Base of a magnetically levitated vacuum pump: it carries the spindle column and casing and drains the pumped gas. Heights are from its underside.

- Casing at 128 mm: 392 mm flange, 335 mm bore, twelve M10 on 370 mm reaching 15.5 mm down.
- Lowest spacer at 134 mm: 331 mm recess, 324 mm bore.
- Drag sleeve at 128 mm: 269.9 mm body, 49 mm deep, six M5 on 290 mm.
- Column at 69 mm: 123.9 mm spigot, six M6 on 140 mm.
- Housing below the wiring room: 163.8 mm lip, six M5 on 184 mm.
- At 31 mm: outlet spigot 41.8 mm at −60°; connectors 25.8 and 19.8 mm at −150° and −130°.
- Four M8 feet on 282 mm; G1/8 nitrogen inlet.
- Rotor clearance in the sleeve: 1.5 mm.
- Shed 250 W to plant water, which attacks aluminium.
- Fore-vacuum, corrosive gas; burst torque 31 kN m.
- 300 a year.

Aluminium 6061-T6 carries the column's heat to the water. Plant water would attack it, so a gun-drilled 10.2 mm hole takes a bonded stainless tube. The hole passes 9.9 mm from the wiring room. Nickel plating faces the process gas.

The base is turned from one billet, so the seats for casing, sleeve and column share an axis, as the rotor's 1.5 mm clearance needs. A stepped ring 6 mm high centres the casing on 334.9 mm and the lowest spacer on 330.9 mm.

A 22 mm floor parts the gas from the wiring. Beside the wiring room, a 46 mm pocket leads gas down to the 42 mm outlet bore and leaves a 5 mm wall.

The M10 threads run through the 19 mm flange but lie outside the seal groove, so they open no leak. In a burst each screw takes 31,000 / (12 × 0.185) = 14 kN, which is 90 MPa on 15.5 mm of thread. Outlet and connectors seal on milled flats.

The part in CadQuery (millimetres):

```python
"""Base."""

from math import cos, degrees, dist, radians, sin
import cadquery as cq

# pitch, core
METRIC = {3: (0.5, 2.5), 4: (0.7, 3.3), 5: (0.8, 4.2), 6: (1, 5), 8: (1.25, 6.8), 10: (1.5, 8.5)}
# m, circle, count, start, depth
CASING_SCREWS = (10, 370, 12, -15, 22)
POST_STUDS = (8, 282, 4, -105, 19)
OUTLET_SCREWS = (5, 61, 4, 45, 10)
BOSS_SCREWS = (5, 184, 6, 15, 12)
DRAG_SCREWS = (5, 290, 6, 0, 11)
COLUMN_SCREWS = (6, 140, 6, -15, 12)
EARTH_SCREW = (5, 260, 1, 120, 12)  # takes the site's earth wire, under the base
BOND_SCREW = (4, 142, 1, 237, 9)  # takes the power connector's earth wire, in the wiring room's roof
MOUNT_SCREW = (3, 142, 1, 266, 7)  # holds the motor harness's tie mount beside it
EDGE, SLIP = 0.5, 0.05  # chamfer; a spigot's play a side
SEAT_W = 3.25
SEAT_H = 1.9
BASE_Z = 101
JOINT_Z = 229
FLOOR_Z = 170
JOINT_D = 392
CASING_BORE = 335
JOINT_GROOVE = (342, 353, 3)
BASE_D = 300
BASE_H = JOINT_Z - BASE_Z
BASE_FLANGE_T = 19
PORT_H, OUTLET_ANGLE, OUTLET_FLAT, OUTLET_FLAT_SPAN = 31, -60, 145.5, (2, 100)
MARK_D, MARK_H, MARK_DEPTH = 3, 117, 4  # index hole in the rim, over the outlet
ROOM_D, FLOOR_H, FLOOR_BORE = 270, FLOOR_Z - BASE_Z, 124
WIRE_ROOM_D, WIRE_ROOM_H = 164, 47  # open to the fingers from below once the bottom housing is off
OUTLET_BORE, SUMP_R, SUMP_D, SUMP_H = 42, 110, 46, 8  # the way from the ring room to the outlet
WATER_H = 45
WATER_HOLE = 10.2
WATER_R, WATER_ANGLE, WATER_FACE, WATER_SPOT = 97, 82, 104, 20  # it crosses the base behind the column
PURGE_ANGLE, PURGE_FACE, PURGE_H, PURGE_D = 105, 148, 22, 8
G18_D, G18_PITCH, G18_CORE, G18_DEPTH, G18_SPOT = 9.73, 0.907, 8.8, 10, 18  # ISO 228 port
PLATE_H = 56
PLATE_T = 1
PLATE_ANGLE = -100
PLATE_PITCH = 48
PLATE_TAP = 7
# angle, screws, bore
SIGNAL = (-150, (3, 45, 4, 45, 7), 26)
POWER = (-130, (3, 38, 4, 45, 7), 20)
SOCKET_FLAT = 148.5
SOCKET_FLAT_H = 44
SPACER_BORE = 324
SPACER_STEP_D = 331
SPACER_STEP_H = 3
UPRIGHT, FLIP = cq.Location(), cq.Location((0, 0, 0), (1, 0, 0), 180)


def polar(r, angle, *z):
    return (r * cos(radians(angle)), r * sin(radians(angle)), *z)


def spots(screws):
    _, circle, count, start, _ = screws
    return [polar(circle / 2, start + k * 360 / count) for k in range(count)]


def places(screws, z, turn=UPRIGHT):
    return [cq.Location((x, y, z)) * turn for x, y in spots(screws)]


def wall(r, angle, z):
    """A place on a round wall: z points outward, y up."""
    return cq.Plane(origin=polar(r, angle, z), xDir=polar(1, angle + 90, 0), normal=polar(1, angle, 0))


def outline(*corners):
    """Half a turned section, from corners (r, z) or (r, z, chamfer)."""
    points = []
    for before, (r, z, *size), after in zip(corners[-1:] + corners, corners, corners[1:] + corners):
        shares = [(to, size[0] / dist(to[:2], (r, z))) for to in (before, after) if size]
        points += [(r + (to[0] - r) * s, z + (to[1] - z) * s) for to, s in shares] or [(r, z)]
    return points


def turned(points):
    return cq.Workplane("XZ").polyline(points).close().revolve(360, (0, 0, 0), (0, 1, 0))


def cut_at(body, tool, where):
    return body.cut(cq.Compound.makeCompound([tool.val().moved(place) for place in where]))


def drilled(d, depth):
    """What a 118 degree drill takes away."""
    return turned([(0, 0), (0, -depth - 0.3 * d), (d / 2, -depth), (d / 2, 0)])


def tap_holes(body, where, m, depth, thread=None):
    pitch, core = thread or METRIC[m]
    core_depth = depth + 3 * pitch
    tool = turned([(0, 0), (0, -core_depth - 0.3 * core), (core / 2, -core_depth),
                   (core / 2, -depth), (m / 2, -depth), (m / 2, 0)])
    return cut_at(body, tool, where)


BASE = outline((WIRE_ROOM_D / 2, SEAT_H), (WIRE_ROOM_D / 2 + SEAT_W, SEAT_H), (WIRE_ROOM_D / 2 + SEAT_W, 0),
               (BASE_D / 2, 0, EDGE), (BASE_D / 2, BASE_H - BASE_FLANGE_T, 1),
               (JOINT_D / 2, BASE_H - BASE_FLANGE_T, EDGE), (JOINT_D / 2, BASE_H, EDGE),
               (CASING_BORE / 2 - SLIP, BASE_H), (CASING_BORE / 2 - SLIP, BASE_H + SPACER_STEP_H, 0.3),
               (SPACER_STEP_D / 2 - SLIP, BASE_H + SPACER_STEP_H), (SPACER_STEP_D / 2 - SLIP, BASE_H + 2 * SPACER_STEP_H, EDGE),
               (SPACER_BORE / 2, BASE_H + 2 * SPACER_STEP_H), (SPACER_BORE / 2, BASE_H), (ROOM_D / 2, BASE_H, 1),
               (ROOM_D / 2, FLOOR_H, 1), (FLOOR_BORE / 2, FLOOR_H, 1), (FLOOR_BORE / 2, WIRE_ROOM_H, 1),
               (WIRE_ROOM_D / 2, WIRE_ROOM_H, 1))
OUTLET_PLACE, PURGE_PLACE = wall(OUTLET_FLAT, OUTLET_ANGLE, PORT_H), wall(PURGE_FACE, PURGE_ANGLE, PURGE_H)
MARK_PLACE = wall(JOINT_D / 2, OUTLET_ANGLE, MARK_H)
WATER_PLACE = cq.Plane(origin=polar(WATER_R, WATER_ANGLE, WATER_H), xDir=(0, 0, 1),
                       normal=polar(1, WATER_ANGLE + 90, 0))  # at its middle
PURGE_DEPTH = PURGE_FACE - WIRE_ROOM_D / 2 + 2
PLATE_PLACES = [cq.Location(wall(BASE_D / 2, PLATE_ANGLE + degrees(u * PLATE_PITCH / (BASE_D + PLATE_T)),
                                 (PLATE_H + v * PLATE_PITCH) / 2))
                for u in (-1, 1) for v in (-1, 1)]
BASE_SCREWS = [(CASING_SCREWS, BASE_H, UPRIGHT), (DRAG_SCREWS, BASE_H, UPRIGHT), (COLUMN_SCREWS, FLOOR_H, UPRIGHT),
               (POST_STUDS, 0, FLIP), (EARTH_SCREW, 0, FLIP), (BOSS_SCREWS, 0, FLIP),
               (BOND_SCREW, WIRE_ROOM_H, FLIP), (MOUNT_SCREW, WIRE_ROOM_H, FLIP)]
# place, span, bore, depth, screws: a flat, a bore with an O-ring seat, four tapped holes
PORTS = [(OUTLET_PLACE, OUTLET_FLAT_SPAN, OUTLET_BORE, OUTLET_FLAT - SUMP_R, OUTLET_SCREWS),
         *[(wall(SOCKET_FLAT, angle, PORT_H), (PORT_H - SOCKET_FLAT_H / 2, PORT_H + SOCKET_FLAT_H / 2), bore,
            SOCKET_FLAT - WIRE_ROOM_D / 2 + 2, screws) for angle, screws, bore in (SIGNAL, POWER)]]

base = turned(BASE)

groove_bore, groove_d, groove_depth = JOINT_GROOVE
base = base.cut(cq.Workplane("XY", origin=(0, 0, BASE_H))
                .circle(groove_d / 2).circle(groove_bore / 2).extrude(-groove_depth))
base = base.cut(cq.Workplane("XY", origin=polar(SUMP_R, OUTLET_ANGLE, SUMP_H)).circle(SUMP_D / 2).extrude(FLOOR_H))

for place, span, bore, depth, screws in PORTS:
    base = base.cut(cq.Workplane(place).center(0, sum(span) / 2 - PORT_H)
                    .rect(BASE_D / 3, span[1] - span[0]).extrude(10))
    base = base.cut(cq.Workplane(place).circle(bore / 2).extrude(-depth))
    base = base.cut(cq.Workplane(place).circle(bore / 2 + SEAT_W).extrude(-SEAT_H))
    m, *_, tap_depth = screws
    base = tap_holes(base, [cq.Location(place) * p for p in places(screws, 0)], m, tap_depth)

for side in (-1, 1):
    base = base.cut(cq.Workplane(WATER_PLACE).workplane(offset=side * WATER_FACE)
                    .circle(WATER_SPOT / 2).extrude(side * WATER_SPOT))
base = base.cut(cq.Workplane(WATER_PLACE).circle(WATER_HOLE / 2).extrude(BASE_D, both=True))

base = base.cut(cq.Workplane(PURGE_PLACE).circle(G18_SPOT / 2).extrude(G18_SPOT))
base = cut_at(base, drilled(PURGE_D, PURGE_DEPTH), [cq.Location(PURGE_PLACE)])
base = tap_holes(base, [cq.Location(PURGE_PLACE)], G18_D, G18_DEPTH, (G18_PITCH, G18_CORE))

for screws, z, turn in BASE_SCREWS:
    m, *_, tap_depth = screws
    base = tap_holes(base, places(screws, z, turn), m, tap_depth)
base = tap_holes(base, PLATE_PLACES, 3, PLATE_TAP)
base = cut_at(base, drilled(MARK_D, MARK_DEPTH), [cq.Location(MARK_PLACE)])

result = base
```
